At each end of a robot's carbon rod, a tube of 14 mm with an 11 mm bore that ends 43 mm from the ball's centre and has its axis 2.5 mm outward of it, a socket must carry a plastic liner 18 mm in diameter, which spans from 1 to 8.5 mm outward of that centre. The 16 mm ball sits on an 8 mm neck, which widens from 9 mm inward to a 16 mm collar at 20 mm, and the rod swings at least 29° toward it. A spring yoke with a 14.4 mm throat pivots on a 4 mm cross pin, level with the ball's centre and 34 mm from it along the rod, and pulls inward with 75 N, the rod itself carries up to 600 N, and 360 light sockets are needed a year.

The ball's stud stands on the inner side, so the socket must stay out of its way as it swings. The cup is cut off 1 mm outward of the ball's centre, and a 45° ramp leads from there down to the shank. Swung 45°, the ramp runs parallel to the stud, 10.6 mm from its axis, and clears its cone by about 3 mm.

I use 6061: the spigot is turned on bar, then the head is milled from both sides. The head is 21 mm across with an 18 mm bore, so its wall and floor are 1.5 mm. There 600 N, acting about 7 mm off the section's middle, gives roughly 90 MPa.

The shank is 14 mm wide, to fit the yoke's throat, and 15 mm thick round the pressed pin. The spigot is 10.8 mm in diameter and 24 mm long, with 0.1 mm of glue all round. The 600 N shears it with 0.7 MPa. The yoke's 75 N at 34 mm and the rod's offset of 2.5 mm also bend the joint, with 2.6 + 1.5 = 4.1 N m, which adds about 1.8 MPa at the inner and outer sides. That makes 2.5 MPa, where a structural epoxy bears 15 or more.

CAD program (FreeCAD, mm):

```python
"""Rod socket. The ball's centre is the origin; y runs along the rod and z outward."""

import math

import FreeCAD as App
import Part
from FreeCAD import Vector

BOND = 0.1
LINER_MOUTH = 1  # the cup ends just short of the ball's equator: it stays seated through a stop on the brakes, and a blow from the side lifts it off against the springs
LINER_D = 18
LINER_BACK = 8.5
HEAD_D, HEAD_BACK, HEAD_BLEND = 21, 10, 12
SHANK_W, SHANK_T, RAMP_START, SHANK_END, SOCKET_EDGE = 14, 15, 14, 43, 1.5
ROD_BORE, SPIGOT_L = 11, 24
ROD_OFFSET, RAMP = HEAD_BACK - SHANK_T / 2, LINER_MOUTH + SHANK_T - HEAD_BACK  # the ramp from cup to shank falls at 45 degrees
PIVOT_AT = 34
PIVOT_D = 4
LEAD_IN, SMALL_LEAD = 0.5, 0.3  # at the mouth of a bore
PRESS = 0.02


def turned(*points):
    """The half section through (radius, z) points, ready to revolve about Z."""
    corners = [Vector(r, 0, z) for r, z in points]
    return Part.Face(Part.makePolygon(corners + corners[:1]))


def bore(d, depth, lead=LEAD_IN):
    """A flat-bottomed hole that runs down from z = 0, with a lead-in at its mouth."""
    half = turned((0, 0), (d / 2 + lead, 0), (d / 2, -lead), (d / 2, -depth), (0, -depth))
    return half.revolve(Vector(0, 0, 0), Vector(0, 0, 1), 360)


def socket_outline():
    # each blend is tangent to the head's circle and to the shank's side
    r, w = HEAD_D / 2, SHANK_W / 2
    cx = w + HEAD_BLEND
    cy = math.sqrt((r + HEAD_BLEND) ** 2 - cx ** 2)
    half = math.atan2(cy, cx) / 2
    k = r / (r + HEAD_BLEND)

    def side(s):
        end = Vector(s * w, SHANK_END, 0)
        on_shank = Vector(s * w, cy, 0)
        middle = Vector(s * (cx - HEAD_BLEND * math.cos(half)), cy - HEAD_BLEND * math.sin(half), 0)
        on_head = Vector(s * cx * k, cy * k, 0)
        return end, on_shank, middle, on_head

    end_r, shank_r, middle_r, head_r = side(1)
    end_l, shank_l, middle_l, head_l = side(-1)
    edges = [
        Part.LineSegment(end_r, shank_r).toShape(),
        Part.Arc(shank_r, middle_r, head_r).toShape(),
        Part.Arc(head_r, Vector(0, -r, 0), head_l).toShape(),
        Part.Arc(head_l, middle_l, shank_l).toShape(),
        Part.LineSegment(shank_l, end_l).toShape(),
        Part.LineSegment(end_l, end_r).toShape(),
    ]
    return Part.Face(Part.Wire(edges))


SPIGOT_D = ROD_BORE - 2 * BOND

inside = HEAD_BACK - SHANK_T
socket = socket_outline().translated(Vector(0, 0, inside)).extrude(Vector(0, 0, SHANK_T))
rim = [e for e in socket.Edges if e.CenterOfMass.z > HEAD_BACK - 0.01 and e.CenterOfMass.y < SHANK_END - 0.1]
socket = socket.makeFillet(SOCKET_EDGE, rim)

relief = [(-HEAD_D, inside), (RAMP_START + RAMP, inside), (RAMP_START, LINER_MOUTH), (-HEAD_D, LINER_MOUTH), (-HEAD_D, inside)]
relief = Part.Face(Part.makePolygon([Vector(-HEAD_D, y, z) for y, z in relief]))
socket = socket.cut(relief.extrude(Vector(2 * HEAD_D, 0, 0)))

cup = bore(LINER_D, LINER_BACK - LINER_MOUTH, SMALL_LEAD)
cup.Placement = App.Placement(Vector(0, 0, LINER_MOUTH), App.Rotation(Vector(1, 0, 0), 180))
socket = socket.cut(cup)

spigot = Part.makeCylinder(SPIGOT_D / 2, SPIGOT_L, Vector(0, SHANK_END, ROD_OFFSET), Vector(0, 1, 0))
tip = [e for e in spigot.Edges if e.CenterOfMass.y > SHANK_END + SPIGOT_L - 0.01]
spigot = spigot.makeChamfer(LEAD_IN, tip)
socket = socket.fuse(spigot).removeSplitter()

pivot = Part.makeCylinder((PIVOT_D - PRESS) / 2, 2 * SHANK_W, Vector(-SHANK_W, PIVOT_AT, 0), Vector(1, 0, 0))
socket = socket.cut(pivot)

result = socket
Part.show(result)
```
